This lower shell of a small quadcopter's fuselage ties four rotor arms together and houses the electronics. Measure from the floor under the rotor square's centre, nose toward -y. Tongues 23.6 mm wide and 21 long enter at z 16 to 22, with 8.8 mm keels down to z 9. They pass the wall at (±29.6, -49.7), square to the slanting nose sides, and at (±38.8, 26.3), pointing straight across. Three M2.5 screws hold each from above: two 5.5 mm in and 16.4 apart, one 17 mm in on the nose side. A battery tray 1.2 mm thick, with 3 mm holes for locating pegs at (±13.5, 33), lies on the tongues, and a canopy closes the shell at z 22 with three pairs of 6 x 2 mm magnets. Inside go boards on a 20 mm square of M2 screws, a 14 mm camera with its side screws at y -58, z 22.2, a power socket with holes 25 mm apart at y 74, z 29.5, and a USB-C socket facing right at y -10.5, z 14.7. A 10 x 11 mm receiver sits at (-12, 42), and a 6.3 mm capacitor lies on the centreline from y 18 to 29, its axis at z 9. A landing puts 30 N up, 78 mm outside a rear tongue's root and 99 mm to its side. Parked cars reach 70 °C. Fifty a year.

Twist from the rear landing load alone puts 30 x 99 / 16.4 = 181 N on one wall screw, so the shell can be thin only if ribs carry the arms. I print it in ASA, which stands 70 °C, on its flat belly with supports under the rising sides. No tool is needed for fifty.

The skin is 0.8 mm. Under each tongue stand 7.2 mm posts for M2.5 inserts and two 1.6 mm webs. Spars of the same thickness cross the hull at y -45.3 and 34.5, joining left and right. The notches have 0.3 mm clearance a side and flare at the top, so arms drop in.

The belly is at z 4, clear of the floor. A lip 2.4 mm high locates the canopy, with a 0.9 mm chamfer to lead it on. Cheeks 14.1 mm apart hold the camera, and two tall posts hold the power socket. Air enters by a 4 mm hole in the left side and leaves by ten slots in the belly. The USB port is 13.4 x 7.4 mm, to pass the plug's body.

The model, in CadQuery:

```python
"""Hull."""

import math
import cadquery as cq

ROTOR = 89  # half the side of the rotor square
FIT = 0.3  # clearance, a side, on printed faces
LEAD_IN = 0.4
SOLE = 0.6
ARM_Z = 16
ARM_T = 6
KEEL_Z = 9
KEEL_W = 8.8
TONGUE_W = 23.6
TONGUE_L = 21
FRONT_TONGUE, REAR_TONGUE = 14.5, 12.2  # along the hull's wall from its shoulders
WALL_SCREWS, INNER_SCREW = [(5.5, -8.2), (5.5, 8.2)], (17, 8.2)  # thrust and landings pull on the pair at the wall, a push from above on the third
OUTLINE = [(11.7, -71.5), (38.8, -38.5), (38.8, 38.5), (23, 58.3), (11.7, 104.7)]
SEAM = ARM_Z + ARM_T
WALL = 0.8
NOSE_W, NOSE_SILL, NOSE_LINTEL, NOSE_JAMB = 15, 14.5, 28, 3.5
HULL_STEP = 0.2  # the hull stands this far inside the canopy
CHINE, BELLY = 19.5, 4
HULL_LINES = [  # the belly sweeps from the first outline to the last, drawn toward the two between
    (CHINE, [*OUTLINE[:2], (38.8, -10), *OUTLINE[2:]]),
    (12, [*OUTLINE[:2], (38.8, -10), (37.5, 38), (17.5, 56), (6, 98)]),
    (8, [(11, -61), (38, -37), (38.8, -10), (25, 36), (13, 52), (5.5, 80)]),
    (BELLY, [(9, -53), (32, -34), (35, -13), (22, 33), (10, 45), (5, 54)])]
HULL_CORNERS = [2.5, 2, 18, 2, 2, 1.5]
SIDE_HOLE_D, SIDE_HOLE_Y, SIDE_HOLE_Z = 4, -7.5, 17.6
LIP_T, LIP_H, LIP_LEAD = 1.7, 2.4, 0.9  # its lead-in catches a canopy that is set down 1.2 aside
CATCHES = [(33, -29.5, 0), (-33, -29.5, 180), (0, 98.8, 90)]  # place, and heading to the wall: three pairs of magnets, 6 N each, hold the canopy
CATCH_D, CATCH_T, CATCH_POST_D, CATCH_POST_H = 6, 2, 8.8, 3.2
WEB_T = 1.6  # of the webs under the tongues and the spars between them
VENT_W, VENT_L, VENT_PITCH, VENT_ROWS = 2.5, 10, 6, (-22, 0)
CHEEK_T, CHEEK_Y, CHEEK_TOP = 2.4, (-65.5, -54.5), 26
FLOOR = BELLY + WALL
M2_CLEAR = 2.4
M2_BORE = 4.3
M2_INSERT = (3, 3)
M25_INSERT = (3.5, 5)
INSERT_SPARE = 1.2
POST_D, ARM_POST_D = 6.4, 7.2
STACK = 20
STACK_Z = 9
BOARD_T = 1.6
GROMMET_FLANGE = 1.9
GROMMET_H = BOARD_T + 2 * GROMMET_FLANGE
ESC_Z = STACK_Z + GROMMET_FLANGE
FC_Z = ESC_Z + GROMMET_H
USB_H = 3.16
USB_AT = (-10.5, FC_Z - USB_H / 2)  # the middle of its mouth, in y and z
USB_PORT = (13.4, 7.4)  # passes the standard's largest plug, 12.35 x 6.5
CAP_D = 6.3
CAP_L = 11
CAP_Y = 18
CAP_Z = 9
SADDLE_T = 1.3
CAMERA_W = 14
CAMERA_Y = -58
CAMERA_SCREW_Z = 22.2
CHEEK_X = CAMERA_W / 2 + 0.05
RX_SIZE = (10, 11)
RX_AT = (-12, 42)
RX_SHELF = 11
TRAY_T = 1.2
TRAY_PEGS, PEG_D, PEG_POST_D = [(-13.5, 33), (13.5, 33)], 2.4, 4.4
XT_FLANGE, XT_HOLES = (32, 12, 3), 25
XT_AT = (0, 71, 29.5)  # the mating face; it stands free in the tail, with a finger's room on both sides of the plug
CORNERS = [(1, -1), (-1, -1), (-1, 1), (1, 1)]  # front left, front right, rear right, rear left
STACK_HOLES = [(sx * STACK / 2, sy * STACK / 2) for sx, sy in CORNERS]


def heading(x, y, angle, side=1, z=0):
    """A place on the left side with +x along angle, or its counterpart on the right."""
    return cq.Location((side * x, y, z), (0, 0, 1), angle if side > 0 else 180 - angle)


def tongue_place(side, end):
    """Where an arm's tongue passes the fuselage's outline, with +x pointing in."""
    nose, front, rear = (cq.Vector(*p) for p in OUTLINE[:3])
    along = ((front - nose) if end < 0 else (rear - front)).normalized()
    at = front - along * FRONT_TONGUE if end < 0 else rear - along * REAR_TONGUE
    return heading(at.x, at.y, math.degrees(math.atan2(along.x, -along.y)), side)


def plan_point(place, x, y):
    return (place * cq.Location((x, y, 0))).toTuple()[0][:2]


def tongue_holes(screws):
    """Those screws of all four tongues, in plan."""
    return [(side * x, y) for side, end in CORNERS for x, y in (plan_point(tongue_place(1, end), *at) for at in screws)]


def power_screw_places():
    """The mouths of the two inserts behind the power socket's flange, with +z pointing forward."""
    return [cq.Location((side * XT_HOLES / 2, XT_AT[1] + XT_FLANGE[2], XT_AT[2]), (1, 0, 0), 90) for side in (1, -1)]


def both_sides(half):
    return [*half, *((-x, y) for x, y in reversed(half))]


def inset(points, by):
    """A polygon with its sides moved in."""
    corners, moved = [cq.Vector(*p) for p in points], []
    for i, corner in enumerate(corners):
        a, b = (corner - corners[i - 1]).normalized(), (corners[(i + 1) % len(corners)] - corner).normalized()
        turn = a.cross(b).z
        moved.append(corner + ((b - a) * (by / turn) if abs(turn) > 1e-6 else cq.Vector(-a.y, a.x) * by))
    return [(p.x, p.y) for p in moved]


def waterline(half, z, by):
    """A level section of the hull, with eased corners."""
    corners = [cq.Vector(x, y, z) for x, y in inset(both_sides(half), by)]
    eases = [*HULL_CORNERS, *reversed(HULL_CORNERS)]
    bends = [(c + (corners[i - 1] - c).normalized() * eases[i], c, c + (corners[(i + 1) % len(corners)] - c).normalized() * eases[i]) for i, c in enumerate(corners)]
    return cq.Wire.assembleEdges([edge for i, bend in enumerate(bends) for edge in (cq.Edge.makeLine(bends[i - 1][2], bend[0]), cq.Edge.makeBezier(list(bend)))])


def hull_form(wall=0):
    """The hull as a solid; with a wall, the room inside it."""
    sections = []
    for t in (0, 0.2, 0.4, 0.6, 0.8, 1):
        shares = [math.comb(3, k) * t**k * (1 - t) ** (3 - k) for k in range(4)]
        half = [tuple(sum(s * line[i][k] for s, (_, line) in zip(shares, HULL_LINES)) for k in (0, 1)) for i in range(len(HULL_CORNERS))]
        rise = wall if t == 1 else min(wall, SOLE)  # on the slopes, rise and inset together make the wall
        sections.append(waterline(half, rise + sum(s * z for s, (z, _) in zip(shares, HULL_LINES)), HULL_STEP + wall))
    belly = cq.Solid.makeLoft(sections)
    sides = cq.Solid.extrudeLinear(sections[0], [], cq.Vector(0, 0, SEAM - CHINE))
    return cq.Workplane(obj=belly).union(cq.Workplane(obj=sides))


def insert_hole(size):
    """The blind hole for a heat-set insert, with its lead-in, down from z = 0."""
    r, depth = size[0] / 2, size[1] + INSERT_SPARE
    profile = [
        (0, -depth), (r - INSERT_SPARE / 2, -depth), (r, INSERT_SPARE / 2 - depth),
        (r, -0.3), (r + 0.3, 0), (r + 0.3, 1), (0, 1)]
    return cq.Workplane("XZ").polyline(profile).close().revolve(360, (0, 0), (0, 1)).val()


def magnet_pocket():
    """The seat for a magnet, with its lead-in and a well for spare glue, down from z = 0"""
    r, well = CATCH_D / 2 + FIT, CATCH_D / 3
    profile = [
        (0, -CATCH_T - LEAD_IN), (well, -CATCH_T - LEAD_IN), (well, -CATCH_T),
        (r, -CATCH_T), (r, -FIT), (r + FIT, 0), (0, 0)]
    return cq.Workplane("XZ").polyline(profile).close().revolve(360, (0, 0), (0, 1)).val()


def catch_bosses():
    """The magnets' bosses below the seam; each leans into the wall at 45 degrees"""
    bosses = []
    for x, y, angle in CATCHES:
        plane = cq.Plane(heading(x, y, angle, z=SEAM))
        foot = cq.Workplane(plane).center(CATCH_POST_D / 2, 0).slot2D(2 * CATCH_POST_D, CATCH_POST_D).val()
        lean = (plane.xDir - plane.zDir).normalized() * (2 * CATCH_POST_D)
        bosses.append(cq.Solid.extrudeLinear(foot, [], cq.Vector(0, 0, -CATCH_POST_H)))
        bosses.append(cq.Solid.extrudeLinear(foot.moved(cq.Location((0, 0, -CATCH_POST_H))), [], lean))
    return bosses


def at_points(tool, points, z):
    """Copies of a tool at points in plan, at the height z."""
    return cq.Workplane(origin=(0, 0, z)).pushPoints(points).eachpoint(lambda place: tool.moved(place), True)


CAMERA_HOLES = [cq.Location((side * (CHEEK_X + CHEEK_T), CAMERA_Y, CAMERA_SCREW_Z), (0, 1, 0), side * 90) for side in (1, -1)]
ARM_HOLES = tongue_holes([*WALL_SCREWS, INNER_SCREW])
SPAR_ENDS = [plan_point(tongue_place(1, -1), *INNER_SCREW), plan_point(tongue_place(1, 1), *WALL_SCREWS[0])]

nose, plan = OUTLINE[0][1], both_sides(OUTLINE)
tongues = [tongue_place(*corner) for corner in CORNERS]
lip_out, lip_in, slot = WALL + FIT, WALL + FIT + LIP_T, KEEL_W / 2 + FIT

# the camera's cheeks and the power socket's posts
cheek = (
    cq.Workplane("YZ", origin=(CHEEK_X, 0, 0))
    .moveTo(sum(CHEEK_Y) / 2, (BELLY + CHEEK_TOP) / 2)
    .rect(CHEEK_Y[1] - CHEEK_Y[0], CHEEK_TOP - BELLY)
    .extrude(CHEEK_T)
    .edges("|X and >Z")
    .fillet(3)
)
power_post = (
    cq.Workplane(cq.Plane(power_screw_places()[0]))
    .moveTo(-ARM_POST_D / 2, -XT_AT[2])
    .lineTo(ARM_POST_D / 2, -XT_AT[2])
    .lineTo(ARM_POST_D / 2, 0)
    .threePointArc((0, ARM_POST_D / 2), (-ARM_POST_D / 2, 0))
    .close()
    .extrude(-M25_INSERT[1] - INSERT_SPARE - WALL)
)
uprights = cheek.union(power_post).mirror("YZ", union=True)

# the room inside, less all that stands in it
rim = (  # the rim thickens at 45 degrees to carry the lip
    cq.Workplane(origin=(0, 0, SEAM - lip_in))
    .polyline(plan)
    .close()
    .workplane(offset=lip_in)
    .polyline(inset(plan, lip_in))
    .close()
    .loft(ruled=True)
)
room = hull_form(WALL).intersect(cq.Workplane().polyline(plan).close().extrude(SEAM - lip_in).union(rim))
room = room.cut(uprights)
for boss in catch_bosses():
    room = room.cut(boss)
# jambs; two posts under the tray
room = room.cut(cq.Workplane().moveTo(0, nose).rect(2 * NOSE_W, 2 * NOSE_JAMB).extrude(SEAM))
room = room.cut(cq.Workplane().pushPoints(TRAY_PEGS).circle(PEG_POST_D / 2).extrude(SEAM))
# under each tongue three posts and two webs, and a spar across between each pair of arms
room = room.cut(cq.Workplane().pushPoints(tongue_holes([INNER_SCREW])).circle(ARM_POST_D / 2).extrude(ARM_Z))
for tongue in tongues:
    room = room.cut(
        cq.Workplane(cq.Plane(tongue))
        .pushPoints([(0, y) for _, y in WALL_SCREWS])
        .slot2D(2 * WALL_SCREWS[0][0] + ARM_POST_D, ARM_POST_D)
        .extrude(ARM_Z)
    )
    room = room.cut(
        cq.Workplane(cq.Plane(tongue))
        .rarray(1, 2 * slot + WEB_T - FIT, 1, 2)
        .rect(2 * TONGUE_L, WEB_T + FIT)
        .extrude(ARM_Z)
    )
for x, y in SPAR_ENDS:
    room = room.cut(cq.Workplane().moveTo(0, y).rect(2 * x, WEB_T).extrude(ARM_Z))
room = room.cut(cq.Workplane().pushPoints(STACK_HOLES).circle(POST_D / 2).extrude(STACK_Z))
# the receiver's shelf
room = room.cut(cq.Workplane().moveTo(*RX_AT).rect(*RX_SIZE).extrude(RX_SHELF))
# the capacitor's saddle
room = room.cut(cq.Workplane().moveTo(0, CAP_Y + CAP_L / 2).rect(CAP_D + 2 * SADDLE_T, CAP_L / 2).extrude(CAP_Z - 0.5))

# locates the canopy
seam = cq.Plane(origin=(0, 0, SEAM), xDir=(1, 0, 0), normal=(0, 0, 1))
lip = (
    cq.Workplane(seam)
    .polyline(inset(plan, lip_out))
    .close()
    .extrude(LIP_H)
    .faces(">Z")
    .edges()
    .chamfer(LIP_LEAD)
    .cut(cq.Workplane(seam).polyline(inset(plan, lip_in)).close().extrude(LIP_H))
    .cut(cq.Workplane(seam).moveTo(0, nose).rect(ROTOR, 2 * (NOSE_JAMB + 1)).extrude(LIP_H))
)
for catch in CATCHES:
    lip = lip.cut(
        cq.Workplane(cq.Plane(heading(*catch, z=SEAM)))
        .rect(2 * CATCH_POST_D, CATCH_POST_D + 2 * (FIT + LIP_LEAD))
        .extrude(LIP_H)
    )

# where the bilge is too shallow for an insert, its post stands proud under the arm
bosses = (
    cq.Workplane(origin=(0, 0, KEEL_Z))
    .pushPoints(tongue_holes(WALL_SCREWS))
    .circle(ARM_POST_D / 2 - 0.2)
    .extrude(ARM_Z - KEEL_Z)
    .faces("<Z")
    .edges()
    .chamfer(1)
)
# pegs locate the tray
pegs = (
    cq.Workplane(seam)
    .pushPoints(TRAY_PEGS)
    .circle(PEG_D / 2)
    .extrude(TRAY_T)
    .faces(">Z")
    .edges()
    .chamfer(LEAD_IN)
)
above = cq.Workplane(seam).box(ROTOR, 2 * ROTOR, ROTOR, centered=(True, True, False))
hull = hull_form().union(bosses).cut(room).union(lip).union(uprights.intersect(above)).union(pegs)

opening = (
    cq.Workplane()
    .box(NOSE_W, 2 * (NOSE_JAMB + 1), NOSE_LINTEL, centered=(True, True, False))
    .edges("|Y and <Z")
    .fillet(1)
    .translate((0, nose, NOSE_SILL))
)
hull = hull.cut(opening)
# port for the USB plug, on the right
port = (
    cq.Workplane()
    .box(lip_in + 1, *USB_PORT, centered=(False, True, True))
    .edges("|X")
    .fillet(2)
    .translate((-OUTLINE[1][0], *USB_AT))
)
hull = hull.cut(port)
# air for the boards comes in between the arms
hull = hull.cut(
    cq.Workplane("YZ", origin=(OUTLINE[1][0], SIDE_HOLE_Y, SIDE_HOLE_Z))
    .circle(SIDE_HOLE_D / 2)
    .extrude(-lip_in - 1)
)
# and leaves by the belly
hull = hull.cut(
    cq.Workplane()
    .pushPoints([(i * VENT_PITCH, y) for y in VENT_ROWS for i in range(-2, 3)])
    .slot2D(VENT_L, VENT_W, 90)
    .extrude(FLOOR + 1)
)

half = TONGUE_W / 2 + FIT  # notches for tongue and keel, flared at the top
notch = [(slot, KEEL_Z - FIT), (slot, ARM_Z - LEAD_IN), (slot + LEAD_IN, ARM_Z), (half, ARM_Z), (half, SEAM), (half + LIP_H / 2, SEAM + LIP_H)]
notch_form = cq.Workplane("YZ", origin=(-1, 0, 0)).polyline(both_sides(notch)).close().extrude(TONGUE_L + 1 + FIT).val()
for tongue in tongues:
    hull = hull.cut(cq.Workplane(obj=notch_form.moved(tongue)))

hull = hull.cut(at_points(insert_hole(M25_INSERT), ARM_HOLES, ARM_Z))
for place in power_screw_places():
    hull = hull.cut(cq.Workplane(obj=insert_hole(M25_INSERT).moved(place)))
hull = hull.cut(at_points(insert_hole(M2_INSERT), STACK_HOLES, STACK_Z))
hull = hull.cut(at_points(magnet_pocket(), [(x, y) for x, y, _ in CATCHES], SEAM))
for place in CAMERA_HOLES:  # screw and driver come in through the front notches, before the arms
    hull = hull.cut(cq.Workplane(cq.Plane(place)).circle(M2_CLEAR / 2).extrude(-CHEEK_T))
    hull = hull.cut(cq.Workplane(cq.Plane(place)).circle(M2_BORE / 2).extrude(TONGUE_L))
hull = hull.cut(
    cq.Workplane("XZ", origin=(0, CAP_Y + 3 * CAP_L / 4, CAP_Z))
    .circle(CAP_D / 2 + 0.1)
    .extrude(CAP_L / 2)
)

result = hull
```
